Deep inside a robot's turret, one 99-tooth idler of module 2 is driven by a servo motor standing above it. The idler is 22 mm wide, its middle lies 163 mm below the motor's face and its axis 116 mm from the motor's. The part to design joins the two. The motor's shaft is 32 mm across from 6 to 58 mm below the face, with a 10 × 8 × 32 key and an M8 end thread; its nearest bearing has a 35 mm bore and lies 19.5 mm above the face. A 45 mm thick plate, fixed to the motor's mount, lies 186 mm below the face and may be bored. The tooth force reaches 4.7 kN, in grease, both ways. Yearly need: 200.

One mesh means an unbalanced side force, far from the motor. With the pressure angle it is 5.0 kN at 182 mm from the motor's bearing, or 0.9 kN m; the 35 mm shaft would bend at about 215 MPa on every turn. So the pinion runs on past its teeth as a 25 mm journal in a needle bearing in the plate, which takes about 4.2 kN of it.

The distance leaves 17 teeth. They are 24 mm wide, 1 mm over the idler on each side. Their 29 mm root is smaller than the shaft, so the shaft ends in a 50 mm hub higher up. A 27 mm neck above the teeth lets the hob run out.

The journal is 28 mm long and reaches through the 16 mm bearing. A long M8 screw from below draws the piece onto the shaft's end. Its 13 mm head would slip into the 13 mm bore, so it bears on a heavy washer, 21 mm across and 4 mm thick, which still passes the needle bearing. The steel is 16MnCr5, case-hardened, which also gives the needles a hard track. The bore is ground first, and the journal then on a mandrel in it, so they run true to each other.

A keyway that stops in the bore's wall, 12 mm short of the floor, gives the slotting tool nowhere to run out. So the bore has a groove at the keyway's end, 5 mm wide and 41 mm across, from 46 to 51 mm below the motor's face. It leaves 4.5 mm of the hub's wall.

CAD program (CadQuery, mm):

```python
"""Swivel pinion."""

import math
import cadquery as cq

LEAD = 0.8  # lead-in chamfer of seats, spigots and shaft ends

S_PLATE_Z = 245
S_PLATE_T = 45
TURRET_Z = S_PLATE_Z + S_PLATE_T
MODULE, BACKLASH, GEAR_W = 2, 0.12, 22
PINION_TEETH = 17
S_MOTOR_Z = 476
S_GEAR_Z = TURRET_Z + 12
NEEDLE = (25, 32, 16)
END, END_L, KEY = 32, 58, (10, 8, 32)  # the motor's shaft end and its key


def polar(r, angle):
    return r * math.cos(math.radians(angle)), r * math.sin(math.radians(angle))


def teeth(count, z0, z1):
    """An involute spur wheel, 20 degrees, with a tooth on +x."""
    pitch = count * MODULE / 2
    base, root, tip = pitch * math.cos(math.radians(20)), pitch - 1.25 * MODULE, pitch + MODULE
    middle = (base + tip) / 2

    def involute(r):
        a = math.acos(min(base / r, 1))
        return math.degrees(math.tan(a) - a)

    def half(r):
        return math.degrees((math.pi * MODULE / 2 - BACKLASH) / (2 * pitch)) + involute(pitch) - involute(r)

    wheel = cq.Workplane("XY", origin=(0, 0, z0))
    for k in range(count):
        def spot(r, side):
            return polar(r, 360 * k / count + side * half(r))

        wheel = wheel.moveTo(*spot(root, -1)) if k == 0 else wheel.lineTo(*spot(root, -1))
        wheel = (
            wheel.lineTo(*spot(base, -1))
            .threePointArc(spot(middle, -1), spot(tip, -1))
            .lineTo(*spot(tip, 1))
            .threePointArc(spot(middle, 1), spot(base, 1))
            .lineTo(*spot(root, 1))
        )
    return wheel.close().extrude(z1 - z0)


SOCKET_MOUTH = -6  # where a motor's shaft steps down to its end
KEY_GROOVE = (41, -51, -46)  # diameter and ends of the groove in the bore where the slotting tool runs out
NECK = (27, -90)  # the neck's diameter, and a height just under the cone to the hub
S_PINION_FOOT, S_PINION_END, S_PINION_BORE = S_GEAR_Z - S_MOTOR_Z - 1, TURRET_Z - S_MOTOR_Z - NEEDLE[2] - 1, 13
S_PINION_TOP, S_JOURNAL = S_PINION_FOOT + GEAR_W + 2, NEEDLE[0] - 0.01
S_NECK = (NECK[0], S_PINION_TOP + 30)  # the neck's diameter and upper end; the hob runs out below it

KEYWAY_REACH = END / 2 + KEY[1] * 0.4 + 0.2
KEYWAY_LENGTH = KEY[2] + 10  # from the bore's mouth, 6 mm before the key, to 4 mm past it, inside the groove


def make_swivel_pinion():
    """It meshes on one side only, so its tip runs in a needle bearing."""
    tip, (neck, z) = (PINION_TEETH + 2) * MODULE, S_NECK
    profile = [
        (0, S_PINION_END),
        (S_JOURNAL / 2 - LEAD, S_PINION_END),
        (S_JOURNAL / 2, S_PINION_END + LEAD),
        (S_JOURNAL / 2, S_PINION_TOP),
        (neck / 2, S_PINION_TOP),
        (neck / 2, z),
        (tip / 2, z),
        (tip / 2, NECK[1] + 2),
        (25, NECK[1] + 12),
        (25, SOCKET_MOUTH),
        (0, SOCKET_MOUTH),
    ]
    pinion = (
        cq.Workplane("XZ")
        .polyline(profile)
        .close()
        .revolve(360, (0, 0, 0), (0, 1, 0))
        .union(teeth(PINION_TEETH, S_PINION_FOOT, S_PINION_TOP))
    )

    # Bored for the motor's shaft, against whose end a screw draws it.
    pinion = (
        pinion.faces(">Z")
        .workplane(origin=(0, 0, SOCKET_MOUTH))
        .cboreHole(S_PINION_BORE, END, END_L + SOCKET_MOUTH)
        .faces(">Z")
        .edges(cq.selectors.RadiusNthSelector(0))
        .chamfer(LEAD)
    )

    # The keyway is DIN 6885.
    keyway = cq.Workplane("XY", origin=(0, 0, SOCKET_MOUTH - KEYWAY_LENGTH)).box(
        KEYWAY_REACH, KEY[0], KEYWAY_LENGTH, centered=(False, True, False)
    )
    d, z0, z1 = KEY_GROOVE
    groove = cq.Workplane("XY", origin=(0, 0, z0)).circle(d / 2).extrude(z1 - z0)
    return pinion.cut(keyway).cut(groove)


result = make_swivel_pinion()
```
